Two 12 mm plywood uprights of a small CNC router's gantry stand 408 mm apart, and something must join them at the rear and keep them square. Their rear edges are straight from 140 to 334 mm above the bench. The cutter pushes sideways with 20 N, which reaches the uprights 225 mm above the shafts that their feet run on.

Bearing blocks on the carriage pass 7 mm ahead of the uprights' rear edges, over the whole width. Three cable clips must sit on the rear: high up near the motor's side, a little past the middle, and low at the far side. The machine lives in unheated garages and is built from a kit with a screwdriver, 200 times a year.

A flat panel resists racking better than rails of the same weight, so this is a 432 x 168 mm rectangle of 12 mm birch plywood, routed from its front face. Each end has a rebate 12 mm wide and 3 mm deep. The rebates' inner edges are 408 mm apart, so the panel itself sets the spacing of the uprights and the kit's builder needs no jig. Between them the panel stands 3 mm forward, which still leaves 4 mm to the passing blocks.

Four countersunk screws at each end span 144 mm. Sideways cutting gives 20 x 225 = 4,500 N mm, half of it at each end, so the outermost screws see about 16 N even if nothing else braces the frame. Under the rebates 9 mm of wood remains for the screw heads to pull on.

The clips' pilot holes are 9 mm deep from the rear, so that they don't break through toward the carriage.

CAD program (CadQuery, mm):

```python
"""Gantry back, drawn lying on its rear face.

The origin is the middle of that face, which stands 250 mm above the bench once fitted.
x runs toward the motor's side, y toward the gantry's top, and z forward to the carriage.
"""

import cadquery as cq

PLY = 12
HOUSING = 3
BIG, SMALL = 3.5, 3  # wood screws
WOOD_CLEAR = {BIG: 3.8, SMALL: 3.2}
PILOT = {BIG: 2.5, SMALL: 2.1}
GANTRY_INSIDE = 408
BACK_LENGTH, BACK_HEIGHT = GANTRY_INSIDE + 2 * PLY, 168
BACK_SCREW_Z = [48 * (k - 1.5) for k in range(4)]
BACK_CLIPS = [(180, 66), (-55, 45), (-190, -60)]  # pilots of the clips: the Z cable; the tool's cord at mid stroke, and where it leaves the gantry
CLIP_PILOT_DEPTH = 9
UNDERSIDE = cq.Plane(origin=(0, 0, 0), xDir=(1, 0, 0), normal=(0, 0, -1))  # its y runs toward the gantry's bottom

BACK_REBATES = [(s * (BACK_LENGTH - PLY) / 2, 0) for s in (-1, 1)]
BACK_SCREWS = [(s * (BACK_LENGTH - PLY) / 2, z) for s in (-1, 1) for z in BACK_SCREW_Z]

back = (
    cq.Workplane("XY")
    .box(BACK_LENGTH, BACK_HEIGHT, PLY, centered=(True, True, False))
    # rebates
    .faces(">Z")
    .workplane(origin=(0, 0, PLY))
    .pushPoints(BACK_REBATES)
    .rect(PLY, BACK_HEIGHT)
    .cutBlind(-HOUSING)
    # clearance holes for wood screws, countersunk on the underside
    .copyWorkplane(cq.Workplane(UNDERSIDE))
    .pushPoints([(x, -y) for x, y in BACK_SCREWS])
    .cskHole(WOOD_CLEAR[BIG], 2 * BIG, 90)
    # pilots of the clips
    .copyWorkplane(cq.Workplane(UNDERSIDE))
    .pushPoints([(x, -y) for x, y in BACK_CLIPS])
    .hole(PILOT[SMALL], CLIP_PILOT_DEPTH)
)

result = back
```
